A cleaning robot's battery is lowered by its handle, often without a clear view, on to a plug-in connector at the bottom of the box. This part guides it there and holds it. Datum: the battery's centre on the box floor.
- Battery: 200 × 120 mm, 212 mm high, 4.9 kg, lower edges rounded by 4 mm.
- It comes down through an opening of 206 × 126 mm directly above.
- Connector: centred at (-52, -45), 44 × 26 mm, standing on this part. Its blade reaches 34 mm above its foot and enters the battery's socket 21 mm above the battery's base. It floats by 2 mm.
- Connector studs: M4, from the floor, at (-82, -45) and (-22, -45). Its leads leave toward -y, 14 mm above its foot.
- Four 10 mm posts stand at (±117, ±62).
- The robot works on slopes of 20 degrees, and gets carried tilted.
- The hatch cover closes the opening. Foam under it presses on the battery's handle and holds the battery down.
- 150 a year.

The battery may arrive 3 mm off centre each way, and the connector forgives 2 mm. So the tray has to centre the battery before the blade enters.

Folded 1.52 mm 5052 sheet does this without a tool. The straight walls leave 1 mm a side and rise to 36 mm. When the blade reaches the socket, the battery is already about 20 mm down between them. Above that, all four walls flare out by 6 mm at 30 degrees, which catches the battery from anywhere in the opening. The flares end at 108.5 mm from the middle, 3.5 mm short of the posts. The walls keep the battery's foot from sliding, but not from lifting when the robot is carried tilted; the hatch cover's foam does that.

The corners stay open, so each wall and its flare fold freely. A 44 × 16 mm slot in one long wall lets the connector's leads out, and two 5 mm holes pass its studs. A 150 × 64 mm window takes weight out of the floor. The tray is spot-welded to the box.

The model, in CadQuery:

```python
"""Battery tray. Its flared walls find the battery from anywhere in the hatch's opening."""

import math
import cadquery as cq

THIN = 1.52
BATTERY_TRAY = (205, 125, 36)
FLARE = 6
FLARE_ANGLE = 30
DOCK = (44, 26, 20)
DOCK_STUDS = 60
DOCK_AT = (-52, -45)

DOCK_FEET = [(DOCK_AT[0] + s * DOCK_STUDS / 2, DOCK_AT[1]) for s in (-1, 1)]

length, width, height = BATTERY_TRAY
lean = math.radians(FLARE_ANGLE)
top = height + FLARE / math.tan(lean)


def trough(a, b):
    """A floor with two flared walls at x = -a and a, b long each way; the inside radius of each bend is one thickness."""
    inner_bend = height + THIN * math.tan(lean / 2)
    right = [
        (a, 0),
        (a, height),
        (a + FLARE, top),
        (a + FLARE - THIN * math.cos(lean), top + THIN * math.sin(lean)),
        (a - THIN, inner_bend),
        (a - THIN, THIN),
    ]
    left = [(-x, z) for x, z in reversed(right)]
    body = cq.Workplane("XZ").polyline(right + left).close().extrude(b, both=True)
    for radius, levels in ((2 * THIN, (0, inner_bend)), (THIN, (THIN, height))):
        body = (
            body.edges("|Y")
            .filter(lambda e: min(abs(e.Center().z - z) for z in levels) < 0.01)
            .fillet(radius)
        )
    return body


pan = trough(length / 2, width / 2 - 2 * THIN).union(
    trough(width / 2, length / 2 - 2 * THIN).rotate((0, 0, 0), (0, 0, 1), 90)
)

window = cq.Workplane("XY").center(0, 8).rect(150, 64).extrude(THIN).edges("|Z").fillet(10)

# for the dock's leads
leads = (
    cq.Workplane("XZ", origin=(DOCK_AT[0], -width / 2, 16))
    .rect(DOCK[0], 16)
    .extrude(-THIN)
    .edges("|Y")
    .fillet(4)
)

feet = cq.Workplane("XY").pushPoints(DOCK_FEET).circle(5 / 2).extrude(THIN)

result = pan.cut(window).cut(leads).cut(feet)
```
